- Job: carry a robot's wrist and roll in the elbow housing, with cables through the middle.
- Datum: x = 0 at the elbow axis, forward positive, mm.
- Bearings: 60 × 78 × 10 at −120 to −110, locating; 80 × 100 × 10 at 100 to 110, with a Ø79.98 bore seal ring from there to 125.
- Gear hub: bore 60.02, −163 to −132, key 8 × 7 × 28; a spacer to −120, past which oil must not creep; M60 × 2 nut and tab washer behind.
- Seal 40 × 47 × 4 at −175, on a fixed Ø40 sleeve that reaches −166; a fixed Ø35 liner reaches x = 128.
- Housing passage: Ø72 up to x = 60.
- Wrist fork at 450: Ø152 face, Ø83.85 × 4 pilot, eight M8 on Ø135, Ø6 dowel midway between two.
- A cable clamp enters 35 mm there, within Ø68.
- Cover's cuff: Ø120, at 298 to 310.
- Zero gauge: Ø5 pin at 132, in line with the dowel.
- Peak: 2,800 N m bending at a hard stop, 100 N m roll.
- 60 a year.

Turned from solid, this would start as 31 kg of bar for a part of about 4.5 kg. I cast it in A356 on one core and turn its seats and faces.

The rear is slim, to pass the housing: Ø60 with its M60 × 2 thread, then Ø66. The step at −110 locates the rear bearing, and the nut clamps gear, spacer and bearing against it. An O-ring groove under the spacer stops oil. The Ø42 bore clears the liner by 3.5 mm all round, but the sleeve by only 1 mm, which a shifted core could use up: from the seal to −160 it is cored at Ø36 and turned to size.

From 125 the tube grows to Ø120 with an 8 mm wall, then narrows to Ø90, which leaves room round the heads of the flange screws. A straight driver passes the neck to their heads. The Ø74 front bore clears the cable clamp.

The highest bending stress is in the Ø66 part near the front bearing, below 2,800 N m / 23.6 cm³ = 119 MPa; heat-treated A356 yields at 165 or more. The keyseat is 4 mm deep: 3,330 N / (28 × 4) = 30 MPa. It runs out through the thread, where it also holds the washer's tab.

The model, in CadQuery:

```python
"""Forearm tube. Its axis is z, which is the brief's x: z = 0 at the elbow axis, forward positive. The dowel lies toward y."""

import cadquery as cq

LEAD_IN = 0.6
GRIP = 0.02  # of a press fit, on the diameter
GLAND_DEPTH, GLAND_W = 1.5, 2.7  # O-rings are squeezed by a quarter
GAUGE_D, GAUGE_DEPTH = 5, 7  # holes for the gauges that set the zero of axes 4 to 6
CLEAR = {3: 3.4, 4: 4.5, 5: 5.5, 6: 6.6, 8: 9, 10: 11, 12: 13.5, 16: 18}

KEYS = {12: (4, 1.5), 14: (5, 2), 24: (8, 3), 60: (8, 3)}  # shaft, then the key's width and height over it; DIN 6885 sizes, but on 60 a smaller one than the 18 x 11 of its table

ELBOW_BACK = -120
ELBOW_FRONT = 122
REAR_BEARING = (60, 78, 10)
FRONT_BEARING_U = 100
SLEEVE_SEAL = (40, 47, 4)
WHEEL_U = ELBOW_BACK - 43
NECK_U = ELBOW_FRONT + 3
NECK_D, TUBE_BACK, TUBE_FRONT = 120, -176, 450
JOINT_D, JOINT_PCD, JOINT_T, JOINT_PILOT = 152, 135, 12, 84  # a straight driver passes the neck to its screws
ROLL_GLAND_U = ELBOW_BACK - 6
ROLL_O_RING = REAR_BEARING[0] - 2 * GLAND_DEPTH
JOURNAL = [
    (28.5, TUBE_BACK),
    (30, TUBE_BACK + 1.5),
    (30, ELBOW_BACK + 10),
    (33, ELBOW_BACK + 10),
    (33, 84),
    (39, FRONT_BEARING_U - 2),
    (40 + GRIP / 2, FRONT_BEARING_U),
    (40 + GRIP / 2, NECK_U),
    (NECK_D / 2, NECK_U),
]
TUBE_BORE = [(21, 90), (30, 125), (48, 142), (NECK_D / 2 - 8, 150), (NECK_D / 2 - 8, 316), (37, 368)]
TUBE_KEY, KEYSEAT_L = (8, 7, 28), 52  # width, height, length: 30 MPa on the tube at peak torque. Its seat runs out through the thread, for the washer's tab
KEYSEAT_X = REAR_BEARING[0] / 2 + KEYS[REAR_BEARING[0]][1] - TUBE_KEY[1]
KEYSEAT_U = WHEEL_U + TUBE_KEY[2] + (TUBE_KEY[0] - KEYSEAT_L) / 2


def tube_skin():
    return [(NECK_D / 2, 320), (45, 372), (45, TUBE_FRONT - JOINT_T - 4), (49, TUBE_FRONT - JOINT_T)]


def tube_profile():
    front = [
        (JOINT_D / 2, TUBE_FRONT - JOINT_T),
        (JOINT_D / 2, TUBE_FRONT),
        (JOINT_PILOT / 2 + LEAD_IN, TUBE_FRONT),
        (JOINT_PILOT / 2, TUBE_FRONT - LEAD_IN),
        (JOINT_PILOT / 2, TUBE_FRONT - 5),
        (37, TUBE_FRONT - 5),
    ]
    r, floor = SLEEVE_SEAL[1] / 2, TUBE_BACK + SLEEVE_SEAL[2] + 1
    seal = [(21, floor), (r, floor), (r, TUBE_BACK + LEAD_IN), (r + LEAD_IN, TUBE_BACK)]
    return [*JOURNAL, *tube_skin(), *front, *reversed(TUBE_BORE), *seal]


tube_holes = (
    cq.Workplane("XY", origin=(0, 0, TUBE_FRONT - JOINT_T))
    .polarArray(JOINT_PCD / 2, 180 / 8, 360, 8)
    .circle(CLEAR[8] / 2)
    .extrude(JOINT_T + 1)
)
tube_dowel = cq.Workplane("XY", origin=(0, JOINT_PCD / 2, TUBE_FRONT)).circle(6.05 / 2).extrude(-8)
neck_zero = cq.Workplane("XZ", origin=(0, NECK_D / 2 + 0.5, NECK_U + 7)).circle(GAUGE_D / 2).extrude(GAUGE_DEPTH)
roll_gland = (
    cq.Workplane("XY", origin=(0, 0, ROLL_GLAND_U - GLAND_W / 2))
    .circle(NECK_D / 2)
    .circle(ROLL_O_RING / 2)
    .extrude(GLAND_W)
)
keyseat = (
    cq.Workplane("YZ", origin=(KEYSEAT_X, 0, KEYSEAT_U))
    .slot2D(KEYSEAT_L, TUBE_KEY[0], 90)
    .extrude(TUBE_KEY[1])
)

result = (
    cq.Workplane("XZ")
    .polyline(tube_profile())
    .close()
    .revolve(360, (0, 0, 0), (0, 1, 0))
    .cut(tube_holes)
    .cut(tube_dowel)
    .cut(neck_zero)
    .cut(roll_gland)
    .cut(keyseat)
)
```
